Two brass brush holders carry welding current under a steel deck and must not touch it. We need the piece that carries them both: one per machine, 120 a year.

Positions are from the turntable's centre, with x forward. The holders stand at x = -87, y = ±50 mm. Each is 49 mm across and rises through a 60 mm hole in the deck. Below its body it has a neck, 27.7 mm in diameter and 10.3 mm long. A copper link, 36 mm wide with round ends, is clamped against the ends of both necks from below.

The deck's underside is flat and can be tapped. There is room on it from x = -144, where a steel brace stands, to x = 24. From x = -48 on, though, a gearbox hangs 18 mm below the deck, in the way of anything that comes down. Springs push each holder down with about 43 N. The whole brush gear should come out downward as one unit. Conductive dust is present.

The piece has to insulate and carry, but the loads are small: 86 N from both springs. Phenolic laminate does both, and a plate needs no mould at this volume.

It is 10 mm thick, 0.3 mm less than the necks. The link therefore clamps metal on metal, and the joint that carries the current doesn't depend on squeezed plastic. The necks pass through 28 mm holes, and the holders' wider bodies rest on top.

The plate measures 84 by 200 mm with 8 mm corners. It bridges both deck holes and stops 6 mm short of the brace, and as far short of the gearbox. Four 9 mm holes for M8 screws lie near the corners, at x = -128 and -64, y = ±87. There the screws' 16 mm washers stay more than 17 mm from the live link, which helps against conductive dust. Once they are out, plate and brush gear come down together.

The shortest way from live metal to steel is on top of the plate, though: (60 - 49) / 2 = 5.5 mm, between each holder and the edge of its deck hole. Dust falls into that gap and can bridge it, so the brush gear must be taken down and the gap cleaned out whenever the brushes are checked.

Outline and holes are milled from sheet. So is the thickness: 10 mm sheet can come half a millimetre over size, and would then hold the link off the necks. Thicker sheet is therefore faced down to 10 mm, within 0.1 mm.

The model, in CadQuery:

```python
"""Brush insulator."""

import cadquery as cq

SIDES = (-1, 1)  # signs of the offsets to either side, in x and in y
CLEAR = {3: 3.4, 5: 5.5, 6: 6.6, 8: 9, 10: 11, 12: 13.5, 16: 17.5, 20: 21}
BRUSH_X, BRUSH_SPAN = -87, 100
BRUSHES = [(BRUSH_X, s * BRUSH_SPAN / 2) for s in SIDES]
NECK_D = 28
INSULATOR_X, INSULATOR_WIDTH, INSULATOR_LENGTH, INSULATOR_T, INSULATOR_R = -96, 84, 200, 10, 8
INSULATOR_SCREWS = [(INSULATOR_X + a * 32, b * 87) for a in SIDES for b in SIDES]

plate = (
    cq.Workplane("XY")
    .center(INSULATOR_X, 0)
    .rect(INSULATOR_WIDTH, INSULATOR_LENGTH)
    .extrude(-INSULATOR_T)
    .edges("|Z")
    .fillet(INSULATOR_R)
)
holes = (
    cq.Workplane("XY")
    .pushPoints(BRUSHES)
    .circle(NECK_D / 2)
    .pushPoints(INSULATOR_SCREWS)
    .circle(CLEAR[8] / 2)
    .extrude(-INSULATOR_T)
)

result = plate.cut(holes)
```
